Design the coupling half on top of a dispensing tool's spindle: a blade 2 mm thick and 8 mm wide comes down from the head to z 49 and turns it, with 15 N mm in normal work. The spindle is 4 mm in diameter, ends at z 48 and has a groove 3.4 mm in diameter from z 44.2 to 46.4; the coupling half stands on a bearing's inner ring, 5.6 mm across with its top at z 42, inside a fixed cap that has a 7.2 mm hole and ends at z 43, while the blade's hub keeps above z 53 and a sensor keeps 5.5 mm from the axis. It must come off for service, survive steam at 121 °C, and is needed 500 times a year.

It is a small sleeve, turned from stainless steel with a 4 mm bore and 10 mm long.

The foot is 5.6 mm across, so it presses on the bearing's inner ring only and clears the cap's hole by 0.8 mm all round. The body widens to 8 mm at z 43.5, which is 0.5 mm above the cap, and stays 1.5 mm from the sensor. The top is bevelled and ends at z 52, 1 mm below the blade's hub.

A slot 2.2 mm wide and 3.5 mm deep runs across the top. It gives the blade 0.1 mm a side and 0.5 mm under its edge.

An M2 set screw goes through the 2 mm wall into the spindle's groove, with five turns of thread. The groove keeps the sleeve from lifting. Turning relies on the screw's friction, so its hold against 15 N mm, and what it does when the piston jams, are to be tested.

CAD program (build123d, mm):

```python
"""Tool driver."""

import math
from functools import cache
from build123d import *

DECK_TOP = 105
PARKING = [(-101, 22), (-54, -22)]
PARK_HIGH = 120
TOOL_AT = (-130, -165, 424)
CROSSBAR = (13, 126, 6)
LUG_Z = (33.5, 38)
CROWN, CROWN_CAP, DRIVER_SCREW_Z = 4, 1, 45.3
DRIVER_SLOT = (2.2, 3.5)
X, Y, Z = Vector(1, 0, 0), Vector(0, 1, 0), Vector(0, 0, 1)
CUT = Mode.SUBTRACT
PITCH = {2: 0.4, 2.5: 0.45, 3: 0.5, 4: 0.7, 5: 0.8, 6: 1, 8: 1.25}
CLEARANCE = {2: 2.4, 2.5: 2.9, 2.9: 3.4, 3: 3.4, 4: 4.5, 5: 5.5, 6: 6.6}
CAP_HEAD = {2: 3.8, 2.5: 4.5, 3: 5.5, 4: 7, 5: 8.5, 6: 10}


def outline(*corners):
    """A sketch through corners (u, v); a third number rounds that corner."""
    with BuildSketch() as sketch:
        Polygon(*[c[:2] for c in corners], align=None)
        for u, v, radius in (c for c in corners if len(c) == 3 and c[2]):
            fillet(sketch.vertices().sort_by_distance((u, v, 0))[0], radius)
    return sketch.sketch


def rect(u0, u1, v0, v1, radius=0):
    (u0, u1), (v0, v1) = sorted((u0, u1)), sorted((v0, v1))
    return outline((u0, v0, radius), (u1, v0, radius), (u1, v1, radius), (u0, v1, radius))


def pad(wide, high, radius=0, at=(0, 0)):
    return rect(at[0] - wide / 2, at[0] + wide / 2, at[1] - high / 2, at[1] + high / 2, radius)


def hexagon(flats):
    with BuildSketch() as sketch:
        RegularPolygon(flats / 2, 6, major_radius=False)
    return sketch.sketch


def prism(axis, sketch, start, end, mode=Mode.ADD):
    """Extrudes a sketch along an axis. Its u, v are y, z along "X"; x, z along "Y"; x, y along "Z"."""
    plane, way = {"X": (Plane.YZ.offset(start), X), "Y": (Plane.XZ.offset(-start), Y), "Z": (Plane.XY.offset(start), Z)}[axis]
    extrude(plane * sketch, abs(end - start), dir=way * math.copysign(1, end - start), mode=mode)


def turned(*profile, at=(0, 0), mode=Mode.ADD):
    """Revolves corners (radius, z) about an upright axis."""
    revolve(Pos(*at) * (Plane.XZ * outline(*profile)), Axis((*at, 0), Z), mode=mode)


def facing(point, way, across=None):
    """The place whose z points this way."""
    return Plane(point, x_dir=across, z_dir=way).location


def holes(d, depth, way, *mouths):
    with Locations(*[facing(p, way) for p in mouths]):
        Cylinder(d / 2, depth, align=(Align.CENTER, Align.CENTER, Align.MIN), mode=CUT)


def tapped(d, depth, way, *mouths):
    """Blind threads; the tap drill runs on for two pitches."""
    holes(d, depth, way, *mouths)
    holes(d - PITCH[d], depth + 2 * PITCH[d], way, *mouths)


CAP, BUTTON, SUNK, GRUB, TAPPING = "ISO4762", "ISO7380", "ISO10642", "ISO4026", "TAPPING"


@cache
def make_screw(kind, d, length):
    lead = 0.12 * d
    shank = [(0, -length), (d / 2 - lead, -length), (d / 2, lead - length)]
    head, top = {
        CAP: ([(d / 2, 0), (CAP_HEAD.get(d, 0) / 2, 0), (CAP_HEAD.get(d, 0) / 2, 0.9 * d), (0.45 * CAP_HEAD.get(d, 0), d)], d),
        BUTTON: ([(d / 2, 0), (0.95 * d, 0), (0.95 * d, 0.08 * d), (0.75 * d, 0.38 * d), (0.42 * d, 0.55 * d)], 0.55 * d),
        SUNK: ([(d / 2, -0.62 * d), (1.12 * d, 0)], 0),
        GRUB: ([(d / 2, 0)], 0),
        TAPPING: ([(d / 2, 0), (0.95 * d, 0), (0.95 * d, 0.48 * d), (0.62 * d, 0.83 * d)], 0.83 * d),
    }[kind]
    with BuildPart() as screw:
        turned(*shank, *head, (0, top))
        prism("Z", hexagon(d * {CAP: 0.8, GRUB: 0.5}.get(kind, 0.62)), top, top - 0.45 * d, CUT)
    return screw.part


class Screws:
    """A set of like screws. They point one way, bear on their seats, and pass through the grip before their thread holds."""

    def __init__(self, name, kind, d, length, way, grip, seats, frames=(Location(),)):
        self.name, self.kind, self.d, self.length, self.way, self.grip = name, kind, d, length, way, grip
        self.seats, self.frames = [Vector(p) for p in seats], frames
        self.mouths = [p + way * grip for p in self.seats]
        self.names = [f"{name}-{k + 1}" for k in range(len(seats) * len(frames))]
        self.bought = f"{kind} {'' if kind == TAPPING else 'M'}{d}x{length}"

    def clearance(self, sunk=0, only=slice(None)):
        """The holes that they pass, with a counterbore so deep."""
        seats = self.seats[only]
        holes(CLEARANCE[self.d], self.grip, self.way, *seats)
        if sunk:
            holes(CAP_HEAD.get(self.d, 5.5) + 1, sunk, -self.way, *seats)
        if self.kind == SUNK:
            with Locations(*[facing(p, self.way) for p in seats]):
                Cone(1.12 * self.d, self.d / 2, 0.62 * self.d, align=(Align.CENTER, Align.CENTER, Align.MIN), mode=CUT)

    def thread(self, through=0, only=slice(None)):
        """The holes that they hold in: tapped through a wall so thick, or blind."""
        mouths, held = self.mouths[only], self.length - self.grip
        if self.kind == TAPPING:
            holes(0.8 * self.d, through or held + 1.5, self.way, *mouths)
        elif through:
            holes(self.d, through, self.way, *mouths)
        else:
            tapped(self.d, math.ceil(2 * held + 3 * PITCH[self.d]) / 2, self.way, *mouths)

    def copies(self):
        return [frame * facing(p, -self.way) * make_screw(self.kind, self.d, self.length) for frame in self.frames for p in self.seats]

    def of(self, frame):
        return self.names[frame * len(self.seats):(frame + 1) * len(self.seats)]

    def step(self, frame=0, only=slice(None), **more):
        way = (Location((0, 0, 0), self.frames[frame].orientation) * Pos(-self.way)).position
        return {"put": self.of(frame)[only], "from": list(way), "travel": self.length + 2, **more}


HEAD = Pos(TOOL_AT)
TOOLS = (HEAD, Pos(*PARKING[0], DECK_TOP + PARK_HIGH + CROSSBAR[2]))
DRIVER_SCREW = Screws("Driver screw, thread lock", GRUB, 2, 3, -Y, 0, [(0, 4.7, DRIVER_SCREW_Z)], TOOLS)


@cache
def make_tool_driver():
    low = LUG_Z[1] + CROWN
    with BuildPart() as driver:
        turned((2, low), (2.8, low), (2.8, low + CROWN_CAP + 0.5), (4, low + CROWN_CAP + 0.5), (4, 51), (3, 52), (2, 52))
        prism("Z", pad(DRIVER_SLOT[0], 9), 52 - DRIVER_SLOT[1], 52, CUT)
        DRIVER_SCREW.thread(4.5)
    return driver.part


result = make_tool_driver()
```
